This is the visible front of a benchtop centrifuge. It hides wiring and locks and carries the key panel. It should slide off forward for service with its screws only loosened.

Datum: rotor axis, x right, y back, z up from the bench. The case is 729 mm wide, x −277 to 452.

- Deck: top z 290, five M4 screws at y −295.
- Base plate: underside z 13, five M4 screws at y −312.
- Both rows: x −255, −90, 90, 260, 430.
- Front feet: three, 50 mm across, z 0 to 13, axes at y −280 and x −250, 254, 425.
- Lid: lower rim z 296; must not touch.
- Key panel: 462 × 78 mm, 3.4 mm thick, bonded on. Its face starts at y −360, z 216 and leans back 30° from vertical. Its electronics, 444 × 58 mm, hang behind it.

Lid and side cover meet at x 285; carry that line down the front. Keys are pressed with up to 6 N. Mains parts lie behind, so it must resist fire. 2,500 a year.

A large curved shape with a recess and ten screw points, 2,500 times a year, justifies an injection mould. ABS V0 gives the fire resistance.

Walls are 4 mm, with 0.6° of draft toward the open back. Corners have 2 mm radii inside and out. This leaves them about 5.7 mm thick, so they may show slight sink marks.

The screws sit in 4.5 mm slots that open to the back, so the cover slides on under their heads. Each slot widens by 4° a side, so that the mould's halves can shut on it without slides.

The bottom wall runs back to y −286, and the three front feet reach forward to y −305. A plain wall would run 19 mm into them, and the cover couldn't go on. So this wall has a round notch of 27 mm radius about each foot's axis, open to the back; it clears the foot by 2 mm and ends at y −307, just behind the screw heads. The slots beside the feet open into these notches. The notches widen toward the back by at least 12° a side, so they need no slides either.

The key panel lies in a recess with a flat seat, 3.4 mm behind the panel's face. A window behind it lets the electronics through and leaves a ledge for the bond. Below, the middle of the face bows forward by 5 mm, which stiffens the widest area. A groove 7 mm wide and 1.5 mm deep continues the joint at x 285.

The model, in CadQuery:

```python
"""Front cover."""

from math import asin, atan2, cos, degrees, pi, radians, sin, tan
import cadquery as cq

EAST = (1, 0, 0)
LEFT = -285
SEAM = 285
RIGHT = 460
WALL = 4
EDGE_R = 2
INSIDE_R = WALL / 2
RIM_Z, WING_FRONT = 296, -305
RAISED_X = 232
FRONT_RIM, FRONT_TOP, FRONT_FOOT, FRONT_DRAFT = -286, 294.2, 8.6, 0.6
NOSE, NOSE_R, CHIN, PLINTH = (-261, 205), 100, (-337, 20), 4
BOW_Z, BOW_STEP, BOW_RISE, LEDGE_Z = 48, 1.5, 5, 214.7
GROOVE_W, GROOVE_DEPTH = 7, 1.5
COVER_SCREWS, COVER_TOP_Y, COVER_FOOT_Y = (-255, -90, 90, 260, 430), -295, -312
COVER_SLOT_W, SHUT_OFF = 4.5, 4  # the screws' slots widen by this angle, at which the mould's halves shut
FRONT_FEET, FOOT_NOTCH_R = [(-250, -280), (254, -280), (425, -280)], 27  # the feet's radius is 25
PANEL = cq.Plane(origin=(0, -360, 216), xDir=EAST, normal=(0, -cos(radians(30)), sin(radians(30))))
PANEL_W = 462
PANEL_SEAT = 3.4


def front_profile(inset):
    """The front cover from the side: a round nose, a face that leans forward, and a plinth."""
    reach = cq.Vector(*CHIN) - cq.Vector(*NOSE)
    lean = degrees(atan2(reach.y, reach.x)) - degrees(pi / 2 - asin(NOSE_R / reach.Length))
    chin = (CHIN[0] + inset * (1 - 0.13), CHIN[1] + inset)

    def nose(angle):
        r = NOSE_R - inset
        return (NOSE[0] + r * cos(radians(angle)), NOSE[1] + r * sin(radians(angle)))

    return (
        cq.Workplane("YZ", origin=(LEFT - 5, 0, 0))
        .moveTo(*nose(90))
        .threePointArc(nose((90 + lean % 360) / 2), nose(lean % 360))
        .lineTo(*chin)
        .lineTo(CHIN[0] + PLINTH + inset, chin[1] + 0.1)
        .lineTo(CHIN[0] + PLINTH + inset, 0)
        .lineTo(NOSE[0], 0)
        .close()
        .extrude(RIGHT - LEFT + 10)
    )


def forward(x0, x1, z0, z1, angle, past=0):
    """A drafted block that runs forward from the rim."""
    width, height, length = x1 - x0, z1 - z0, 100
    narrowing = 2 * length * tan(radians(angle))
    return (
        cq.Workplane("XZ", origin=((x0 + x1) / 2, FRONT_RIM + past, (z0 + z1) / 2))
        .rect(width, height)
        .workplane(offset=length)
        .rect(width - narrowing, height - narrowing)
        .loft()
    )


def front_body(inset):
    """The front cover as a solid, its faces moved in by inset."""
    body = front_profile(inset).intersect(
        forward(LEFT + inset, RIGHT - inset, FRONT_FOOT + inset, FRONT_TOP - inset, FRONT_DRAFT, inset)
    )
    fronts = body.faces("%PLANE").filter(lambda f: f.normalAt().y < -0.9).vals()
    face = max(fronts, key=lambda f: f.Area())
    middle, up = face.Center(), face.normalAt().cross(cq.Vector(*EAST))
    if inset == WALL:
        body = body.edges().filter(lambda e: e.Center().y < FRONT_RIM).fillet(INSIDE_R)
    if not inset:
        body = (
            body.edges()
            .filter(lambda e: e.BoundingBox().xlen < 2 and e.Center().z > CHIN[1] and e.Center().y < WING_FRONT)
            .fillet(EDGE_R)
        )

    # the bowed middle panel
    bow = (
        cq.Workplane(cq.Plane(origin=(0, middle.y, middle.z), xDir=EAST, normal=up))
        .workplane(offset=-125)
        .moveTo(-RAISED_X, -BOW_STEP)
        .threePointArc((0, -BOW_STEP - BOW_RISE), (RAISED_X, -BOW_STEP))
        .lineTo(RAISED_X, 15)
        .lineTo(-RAISED_X, 15)
        .close()
        .extrude(250)
        .intersect(forward(0.5 - RAISED_X + inset, RAISED_X - 0.5 - inset, BOW_Z + inset, LEDGE_Z - inset, FRONT_DRAFT))
    )
    if inset == WALL:
        bow = bow.edges().fillet(INSIDE_R)

    above = (
        cq.Workplane(PANEL)
        .workplane(offset=-PANEL_SEAT - inset)
        .center(0, 50)
        .box(600, 200, 50, centered=(True, True, False))
        .intersect(forward(-RAISED_X - inset, RAISED_X + inset, LEDGE_Z - inset, RIM_Z + 10, -FRONT_DRAFT))
    )
    return body.union(bow).cut(above)


def panel_window():
    low, high = (PANEL.toWorldCoords((0, v, -PANEL_SEAT)).z for v in (3, 66))
    return forward(4 - PANEL_W / 2, PANEL_W / 2 - 4, low, high, FRONT_DRAFT)


def cover_slots():
    """For the screws at top and bottom; open to the back, so that the cover slides on under their heads."""
    r, flare = COVER_SLOT_W / 2, 30 * tan(radians(SHUT_OFF))
    depth = WALL + 0.8
    slot = (
        cq.Workplane("XY", origin=(0, 0, -depth))
        .moveTo(-r, 0)
        .threePointArc((0, -r), (r, 0))
        .lineTo(r + flare, 30)
        .lineTo(-r - flare, 30)
        .close()
        .extrude(2 * depth)
        .val()
    )
    places = [(x, y, z) for y, z in ((COVER_TOP_Y, FRONT_TOP), (COVER_FOOT_Y, FRONT_FOOT)) for x in COVER_SCREWS]
    return cq.Workplane("XY").pushPoints(places).eachpoint(lambda loc: slot.moved(loc))


def foot_notches():
    """Room for the front feet in the bottom wall; open to the back, as the wall ends ahead of the feet's axes."""
    return (
        cq.Workplane("XY", origin=(0, 0, FRONT_FOOT - 1))
        .pushPoints(FRONT_FEET)
        .circle(FOOT_NOTCH_R)
        .extrude(WALL + 2)
    )


groove = (
    cq.Workplane("XY", origin=(SEAM - GROOVE_W / 2, -400, CHIN[1] - 1))
    .box(GROOVE_W, WING_FRONT - 3 + 400, RIM_Z - CHIN[1] + 1, centered=False)
    .cut(front_profile(GROOVE_DEPTH))
)

cover = (
    front_body(0)
    .cut(front_body(WALL))
    .cut(panel_window())
    .cut(groove)
    .cut(cover_slots())
    .cut(foot_notches())
)

result = cover
```
